- Holds a servo motor on a robot's elbow cover, and lets it slide to fit and tighten a toothed belt.
- Datum: the motor's nominal axis; x points away from the driven pulley.
- Motor: 60 mm square, 50 mm spigot, four M5 screws on a 70 mm circle through a 7 mm flange, heads on the motor's side.
- Cover: 12 mm aluminium with a 59 mm opening round the axis, and M5 threads at x ±12, y ±36.5 mm.
- Travel: 4 mm toward the driven pulley, 1.5 mm away from it.
- Belt pull: peak motor torque is 3.8 N m on a 22.9 mm pitch radius.
- The opening should stay covered while the belt runs.
- 400 a year.

The motor's screws come from its own side, so they need threads in a thin plate. Steel 6 mm thick does that: an M5 × 12 passes the 7 mm flange and holds over 5 mm, a full diameter, without reaching the cover. The plate is laser-cut S235, tapped and zinc plated.

- **Size:** 64 × 88 mm. At the outer end of the travel it still laps the 59 mm opening by 1 mm.
- **Centre hole:** 50.3 mm, which clears the motor's spigot by 0.3 mm. It need not locate the motor: tightening the belt sets its place, and the clamped screws keep it there.
- **Slots:** four, 5.5 mm wide, with 5.5 mm between end centres. They are set 1.25 mm off centre, because the motor goes 4 mm one way and 1.5 mm the other.
- **Access:** the slot screws' 8.5 mm heads clear the motor's flank by about 2 mm.
- **Load:** the peak belt force is 3.8 / 0.0229 = 166 N, which four clamped M5 hold by friction.

CAD program (CadQuery, mm):

```python
"""Roll motor plate."""

import cadquery as cq

CLEARANCE = {2.5: 2.9, 3: 3.4, 4: 4.5, 5: 5.5, 6: 6.6, 8: 9, 10: 11}
ROLL_MOTOR_PILOT, ROLL_MOTOR_PCD, ROLL_MOTOR_M = 50, 70, 5
ROLL_PLATE, ROLL_PLATE_T, BELT_SLACKEN, BELT_TAKE_UP = (64, 88), 6, 4, 1.5  # a motor slides in to take its belt, and out to tighten it
ROLL_PLATE_CORNER = 14
ROLL_PLATE_SCREWS, ROLL_PLATE_SCREWS_M = (24, 73), 5


def make_roll_motor_plate():
    slot_w = CLEARANCE[ROLL_PLATE_SCREWS_M]
    return (
        cq.Workplane("XY")
        .box(*ROLL_PLATE, ROLL_PLATE_T, centered=(True, True, False))
        .edges("|Z")
        .fillet(ROLL_PLATE_CORNER)
        # the motor's pilot
        .faces(">Z")
        .workplane(origin=(0, 0, 0))
        .hole(ROLL_MOTOR_PILOT + 0.3)
        # slots for the plate's screws
        .faces(">Z")
        .workplane(origin=((BELT_SLACKEN - BELT_TAKE_UP) / 2, 0, 0))
        .rarray(*ROLL_PLATE_SCREWS, 2, 2)
        .slot2D(BELT_SLACKEN + BELT_TAKE_UP + slot_w, slot_w)
        .cutThruAll()
        # tapped holes for the motor's screws
        .faces(">Z")
        .workplane(origin=(0, 0, 0))
        .polarArray(ROLL_MOTOR_PCD / 2, 45, 360, 4)
        .hole(ROLL_MOTOR_M)
    )


result = make_roll_motor_plate()
```
